Each 762 mm wide section of our switchgear is divided in height by two of these shelves, behind the rails between its front doors. A shelf parts the compartments, ties the front posts to the steel wall behind the breaker, and lets warm air rise; there are no fans. It carries no breaker.

Depths are from the front door face, widths from the section's centreline.

- The posts' inner faces are 704 mm apart and run from 30 to 102 mm deep. The posts are channels of 2.5 mm sheet, 25 mm wide and open to the rear.
- The wall's front face is 720 mm deep.
- Between posts and wall, the section's side sheets bound the space. Their inner faces are 754 mm apart.
- The rail in front is 40 mm high and ends 30 mm deep. The shelf's top is level with the rail's top, and nothing may hang below the rail.
- At the upper place a ceiling pan lies under the shelf, from 31 to 177 mm deep. Its underside is level with the rail's, and its side lips rise 22 mm to meet the shelf's.
- At the upper place, control wires pass through a push-in bushing for a 38 mm hole, 140 mm to the right and 690 mm deep.

Openings must keep fingers out. The frame is welded, then painted. Yearly need: 480.

One pan does three jobs here: floor, tie and air grille. It is 3 mm DC01, laser-cut and folded, then welded to posts and wall and powder-coated with the frame.

The width of 704 mm fills the space between the posts. Along both sides a lip is folded down to 18 mm, which stiffens the side edges, gives the posts a face to weld to and, with the 22 mm of the ceiling's lips, makes up the 40 mm of the rail. The pan runs from 31 to 720 mm deep, so its rear edge meets the wall.

Behind the posts the 704 mm pan alone does not reach the side sheets: a gap of 25 mm, 618 mm long, would stay open along each side and pass a finger. So a strip of the same 3 mm sheet, 24 × 616 mm, is welded to each lip behind the post, its top 9 mm below the shelf's, before the shelf goes into the frame; it leaves 1 mm. The hollow of each front post, 20 mm wide and 70 mm deep, also runs on past the shelf and would pass a finger. The shelf goes in sideways between the posts, so it cannot carry a tongue that fills the hollow. The post's designer is asked for a plate of the same sheet, 19 × 68 mm, welded into the hollow at each shelf, level with the strip; it leaves 3 mm at most. Until the posts have these plates, their hollows stay open to a finger.

Air rises through two fields: 96 openings of 9 × 7 mm near the front and 102 of 14 × 7 mm further back. Together they open 6048 + 9996 mm², about 160 cm². Being 7 mm wide, they stop a finger.

The 38 mm hole for the wires is cut in every shelf, so that one part fits both places. At the lower place it is left open and would pass a finger, so it still needs a plug. Seven 6 mm holes complete the pattern.

CAD program (CadQuery, mm):

```python
"""Wide shelf."""

import cadquery as cq

WIDE = 762
FRAME_T = 4
PANEL_T = 3
POST_W = 25
POST_Y = 30
FRONT_POST_LEG = 72
POST_IN = FRAME_T + POST_W
CELL_WALL_Y = 720
SHELF_LIP = 18
SHELF_HOLES = [(2.5, 60), (27.5, 60)]
SHELF_ROW = [(x, 146) for x in (-300, -200, 0, 200, 300)]
WIDE_VENTS = (32, 3, 9)
GROMMET_HOLE = 38
SHELF_GROMMET = (140, 690)


def shelf(width, columns, rows, slot_l):
    t = PANEL_T
    outer_w = width - 2 * POST_IN
    front = POST_Y + 1
    depth = CELL_WALL_Y - front
    base = cq.Workplane("XY", origin=(0, front, -SHELF_LIP))

    # Sheet folded down along both sides, with inner bend radius t
    inside = (
        base.box(outer_w - 2 * t, depth, SHELF_LIP - t, centered=(True, False, False))
        .edges("|Y and >Z")
        .fillet(t)
    )
    pan = (
        base.box(outer_w, depth, SHELF_LIP, centered=(True, False, False))
        .edges("|Y and >Z")
        .fillet(2 * t)
        .cut(inside)
    )

    # Strips welded to the lips behind the posts; they leave 1 mm to side sheet, post and wall
    strip_w = POST_W - 1
    strip_y = POST_Y + FRONT_POST_LEG + 1
    strips = (
        cq.Workplane("XY", origin=(0, strip_y, -SHELF_LIP / 2 - t))
        .rarray(outer_w + strip_w, 1, 2, 1)
        .box(strip_w, CELL_WALL_Y - 1 - strip_y, t, centered=(True, False, False))
    )
    pan = pan.union(strips)

    # Vent slots
    pan = (
        pan.copyWorkplane(cq.Workplane("XY", origin=(0, 100, 0)))
        .rarray((width - 160) / (columns - 1), 14, columns, rows)
        .rect(slot_l, 7)
        .cutBlind(-t)
    )
    pan = (
        pan.copyWorkplane(cq.Workplane("XY", origin=(0, 360, 0)))
        .rarray(24, 24, 17, 6)
        .rect(14, 7)
        .cutBlind(-t)
    )

    # Seven 6 mm holes, and the hole for the cable bushing
    pan = (
        pan.copyWorkplane(cq.Workplane("XY"))
        .pushPoints(SHELF_HOLES + SHELF_ROW)
        .circle(6 / 2)
        .cutBlind(-t)
    )
    return (
        pan.copyWorkplane(cq.Workplane("XY"))
        .pushPoints([SHELF_GROMMET])
        .circle(GROMMET_HOLE / 2)
        .cutBlind(-t)
    )


result = shelf(WIDE, *WIDE_VENTS)
```
